Two long members, one per side, keep the fuselage frames of a drone in place while its upper and lower shells are bonded on. Each also backs the strip that joins the shells. Annual need: 80.

Datum is the nose tip, with y aft. The joint lies in one level plane. The fuselage's half width there is 49 mm at y = 55, 98 at 220, 108 at 340, 94 at 600, 60 at 900, 42 at 1,100 and 32 at 1,400.

The joining strip runs from y = 45 to 1,384, and its inner face lies 2.15 mm inside the outer surface. Six 3 mm frames start at y = 135, 456, 735, 1,000, 1,238 and 1,340. Their slots are 3.25 mm high and reach 11.3 mm inside the surface.

Bonding pressure is light. A shelf with 60 g of radio equipment rests on both members between y = 742 and 826.

Because the joint lies in one plane, a flat piece can follow the whole curve without bending. I cut it from 3 mm plywood by laser: it bonds well to the frames, fits their 3.25 mm slots and needs no tool.

The outer edge is a smooth curve that leaves 0.2 mm for adhesive behind the strip, so it backs the strip along its full length from y = 45 to 1,384. The inner edge follows about 7.5 mm further in. That leaves about 1.4 mm before the floor of each slot, so the member seats against the strip and not in the slot.

The outline has no notches, as the frames carry them all. The same piece therefore serves both sides, turned over.

CAD program (OpenSCAD, mm):

```openscad
// Longeron. Lies behind the seam strip, and keeps the frames apart.

$fn = 96;

GLUE = 0.15;  // bond line on shells and frames
PLY = 3;  // frames, ribs and webs
HULL = [  // station, half width
    [0, 6], [8, 18], [25, 32], [55, 49], [120, 76], [220, 98], [340, 108],
    [460, 106], [600, 94], [750, 77], [900, 60], [1100, 42], [1250, 34], [1400, 32]];
HULL_WALL = 1.0;
LONGERON_WIDTH = 10;
SEAM_STRIP = [24, 1];  // laps each shell by 12 from within: width and wall
SEAM_SPAN = [45, 1384];  // from and to
TAIL_DRAW = [1336, 0.068];  // the shell draws in slightly towards the tail ring: from, and by how much at the end of the seam

INSIDE = HULL_WALL + GLUE;  // what is bonded into the fuselage lies this far under its surface
UNDER_STRIP = INSIDE + SEAM_STRIP[1] + GLUE;  // and this far along the seam

function steps(a, b, count, bias = 1) =
    [for (k = [0:count]) a + (b - a) * pow(k / count, bias)];

function rate(rows, k) = (rows[k + 1][1] - rows[k][1]) / (rows[k + 1][0] - rows[k][0]);

function mean_rate(p, q) = p * q > 0 ? 2 * p * q / (p + q) : 0;

function slope(rows, k) =
    k == 0 ? rate(rows, 0)
    : k == len(rows) - 1 ? rate(rows, k - 1)
    : mean_rate(rate(rows, k - 1), rate(rows, k));

// The value at a station, on a smooth curve through the given rows that never overshoots them.
function between(rows, at) =
    let (
        k = min(max(len([for (r = rows) if (r[0] <= at) 1]) - 1, 0), len(rows) - 2),
        h = rows[k + 1][0] - rows[k][0],
        t = (at - rows[k][0]) / h
    )
    (1 + 2 * t) * pow(1 - t, 2) * rows[k][1]
    + t * pow(1 - t, 2) * h * slope(rows, k)
    + t * t * (3 - 2 * t) * rows[k + 1][1]
    + t * t * (t - 1) * h * slope(rows, k + 1);

// Half the width of the hull at the seam, `inset` under its surface.
function inner_width(y, inset = INSIDE) =
    let (
        half = between(HULL, y),
        run = (between(HULL, y + 0.01) - half) / 0.01,
        draw = TAIL_DRAW[1] * max(0, (y - TAIL_DRAW[0]) / (SEAM_SPAN[1] - TAIL_DRAW[0]))
    )
    half - draw - inset * sqrt(1 + run * run);

stations = steps(SEAM_SPAN[0], SEAM_SPAN[1], 216, 1.3);
outer = [for (y = stations) [inner_width(y, UNDER_STRIP) - 0.05, y]];
inner = [for (y = stations) [inner_width(y) - LONGERON_WIDTH + 1.25, y]];

linear_extrude(height = PLY)
    polygon(concat(outer, [for (i = [len(inner) - 1:-1:0]) inner[i]]));
```
